A soft dust tube from a sander's shroud has to be joined to a vacuum hose, using the sander's exhaust barrel as the support. Measured from the centre of that barrel's 23 mm end face, an M18 x 1.5 muffler cap, 23.6 mm across and 19 mm long, screws in along the axis and can clamp a part up to 3 mm thick; the tube, 16.8 mm outside and 13.5 mm inside, ends 21.9 mm below the axis and 1.3 mm behind the face, climbing 24° as it comes, and its last 8 mm can be gripped. The hose has a rubber cuff of 24 to 24.5 mm bore, must point straight back and start within 65 mm of the face, and the work lies 52 mm below the axis; the arm carries the hose's weight, abrasive dust flows through, and 1,000 are needed a year.

One moulded piece can hold a ring, a bent passage and a hose port, so I use PA6-GF30, injection moulded.

- The ring is 3 mm thick with an 18.4 mm bore, and the muffler cap clamps it to the barrel.
- The hose port lies 24.5 mm below the ring's axis. Its top is 0.9 mm under the cap, but the gusset's hollow leaves a 0.8 mm floor on it so that the mould's slide clears the bead, and only 0.1 mm stays free at the ring. The ring has 0.2 mm of play round the cap's thread, so press it down while the cap is tightened; that makes the gap 0.3 mm. The bead stays 15 mm above the work.
- The port is 23.6 mm outside, so the cuff slips on, and a 25 mm bead grips it. The last 19.5 mm is free of the gusset.
- The gusset ties port to ring and is hollowed to clear the cap.
- The tube's socket slopes at 24°. Its bore is 16.5 mm, 0.3 mm under the soft tube, so the tube holds by its own squeeze.
- The mould's core draws straight along the port, so the sloping socket is drilled afterwards.

The model, in CadQuery:

```python
"""Dust outlet."""

import math
import cadquery as cq

LEAD = 0.5
DRAFT = 1
ARM_Z = 52
ARM_END_X = -71
TUBE_SLOPE = 24
TUBE_MOUTH = (-65, 26.8)
TUBE_BORE = 13.5
SOCKET_D = 20
SOCKET_BORE = 16.5
SOCKET_DEEP = 8
SOCKET_PASSAGE = 12
RING_R, RING_T, RING_BLEND, RING_BORE = 13, 3, 1, 18.4
DUST_DROP, DUST_R, DUST_WALL, DUST_L, DUST_BEND_X = 24.5, 11.8, 2, 55.5, -17  # takes the rubber cuff of a 1 inch vacuum hose, bore 24 to 24.5, which grips on the bead
DUST_TAPER = 1.6  # the port narrows toward its bend, with its top level
DUST_NECK_X, DUST_NECK_DROP, DUST_NECK = -7, 21.5, (9.7, 9)  # between port and socket: half width and half height
BEAD_R, BEAD_L, GUSSET_L, GUSSET_TOP = 12.5, 3.5, 36, 7
CAP_R = 11.8
CAP_PLAY = 0.2


def polar(r, angle):
    return r * math.cos(math.radians(angle)), r * math.sin(math.radians(angle))


def along_x(x, y, z):
    """A plane whose normal points to +x."""
    return cq.Workplane("YZ", origin=(x, y, z))


TUBE_WAY = cq.Vector(math.cos(math.radians(TUBE_SLOPE)), 0, -math.sin(math.radians(TUBE_SLOPE)))


def across_tube(along, mouth):
    """A plane across the dust tube, so far down from the socket's mouth."""
    return cq.Workplane(cq.Plane(cq.Vector(mouth) + TUBE_WAY * along, xDir=(0, 1, 0), normal=TUBE_WAY))


BEND_R, BEND_DROP = DUST_R - DUST_TAPER, DUST_DROP - DUST_TAPER
SOCKET_MOUTH = (TUBE_MOUTH[0] - ARM_END_X, 0, TUBE_MOUTH[1] - ARM_Z)
SOCKET_CORE = ((-0.5, 6.2, 5.2, 23), (10.5, 7.6, 7.3, 24.9))  # sections: x, half width, half height, drop


def outlet_port_bore():
    sections = ((-DUST_L, DUST_R - DUST_WALL + 0.2, DUST_DROP), (DUST_BEND_X, BEND_R - DUST_WALL - 0.2, BEND_DROP),
                (DUST_NECK_X, TUBE_BORE / 2 + 0.1, DUST_NECK_DROP + 0.4), (SOCKET_CORE[0][0], TUBE_BORE / 2 - 0.1, DUST_NECK_DROP + 0.4))
    return cq.Solid.makeLoft([along_x(x, 0, -drop).circle(radius).val() for x, radius, drop in sections], True)


def outlet_socket_core():
    return cq.Solid.makeLoft([along_x(x, 0, -drop).ellipse(wide, high).val() for x, wide, high, drop in SOCKET_CORE], True)


def cap_room(length):
    """Room for the muffler cap, which also hollows the gusset; its floor clears the bead."""
    flare = length * math.tan(math.radians(DRAFT / 2))
    wide, high = 2 * (DUST_R - DUST_WALL), DUST_DROP - 2
    far = -RING_T - length
    room = along_x(far, 0, 0).circle(CAP_R + CAP_PLAY + flare).extrude(length, taper=DRAFT / 2)
    floor = along_x(far, 0, -high / 2).rect(wide + 2 * flare, high + 2 * flare).extrude(length, taper=DRAFT / 2)
    bead = along_x(-RING_T, 0, -DUST_DROP).circle(BEAD_R + 0.1).extrude(-length)
    return room.union(floor).cut(bead)


def outlet_skin():
    """Ring, gusset, hose port and socket, solid. The origin is the middle of the ring's face on the barrel."""
    lean = math.degrees(math.asin((RING_R - BEND_R) / BEND_DROP))
    # each flank runs from the foot toward the ring at -lean, and leaves the ring's circle a little lower
    y, z = polar(RING_R, -lean)
    flank = math.degrees(math.atan2(-BEND_DROP - z, BEND_R - 0.3 - y))
    leave = 2 * flank + 180 + lean
    outlet = (
        along_x(0, 0, 0)
        .moveTo(*polar(RING_R, leave))
        .threePointArc((0, RING_R), polar(RING_R, 180 - leave))
        .lineTo(0.3 - BEND_R, -BEND_DROP)
        .lineTo(BEND_R - 0.3, -BEND_DROP)
        .close()
        .extrude(-GUSSET_L)
        .faces(">X").edges("not <Z").fillet(RING_BLEND)
    )
    above_gusset = (
        cq.Workplane("XZ")
        .polyline([(-RING_T, 2 * RING_R), (-2 * GUSSET_L, 2 * RING_R), (-2 * GUSSET_L, -DUST_DROP), (-GUSSET_L, -DUST_DROP), (-RING_T, GUSSET_TOP)])
        .close()
        .extrude(2 * RING_R, both=True)
    )
    bead_ring = (
        cq.Workplane("XZ", origin=(0, 0, -DUST_DROP))  # bead
        .polyline([(-DUST_L, 0), (BEAD_L + LEAD - DUST_L, 0), (BEAD_L + LEAD - DUST_L, DUST_R - LEAD), (BEAD_L - DUST_L, BEAD_R), (1.5 - DUST_L, BEAD_R), (-DUST_L, DUST_R)])
        .close()
        .revolve(360, (0, 0, 0), (1, 0, 0))
    )
    bead, bend = cq.Vector(BEAD_L / 2 - DUST_L, 0, -DUST_DROP), cq.Vector(DUST_BEND_X, 0, -BEND_DROP)
    across_bend = cq.Plane(bend, xDir=(0, 1, 0), normal=bend - bead)
    port = cq.Solid.makeCone(DUST_R, BEND_R, (bend - bead).Length, bead, bend - bead)
    neck_sections = [cq.Workplane(across_bend).circle(BEND_R).val()]
    for x in (DUST_NECK_X, -RING_T / 2):
        neck_sections.append(along_x(x, 0, -DUST_NECK_DROP).ellipse(*DUST_NECK).val())
    neck = cq.Solid.makeLoft(neck_sections, True)
    socket = across_tube(0, SOCKET_MOUTH).circle(SOCKET_D / 2).extrude(-2 * SOCKET_DEEP)
    return (
        outlet.cut(above_gusset)
        .union(bead_ring)
        .union(cq.Workplane(obj=port))
        .union(cq.Workplane(obj=neck))
        .union(socket)
        .cut(cap_room(GUSSET_L))
    )


def outlet_moulding():
    """The slide of the socket draws along x, so it leaves the socket's roof to be drilled."""
    return (
        outlet_skin()
        .cut(cq.Workplane(obj=outlet_port_bore()))
        .cut(cq.Workplane(obj=outlet_socket_core()))
        .cut(along_x(0, 0, 0).circle(RING_BORE / 2).extrude(-RING_T))
    )


result = (
    outlet_moulding()
    .copyWorkplane(across_tube(0, SOCKET_MOUTH))
    .cboreHole(TUBE_BORE, SOCKET_BORE, SOCKET_DEEP, SOCKET_PASSAGE)
)
```
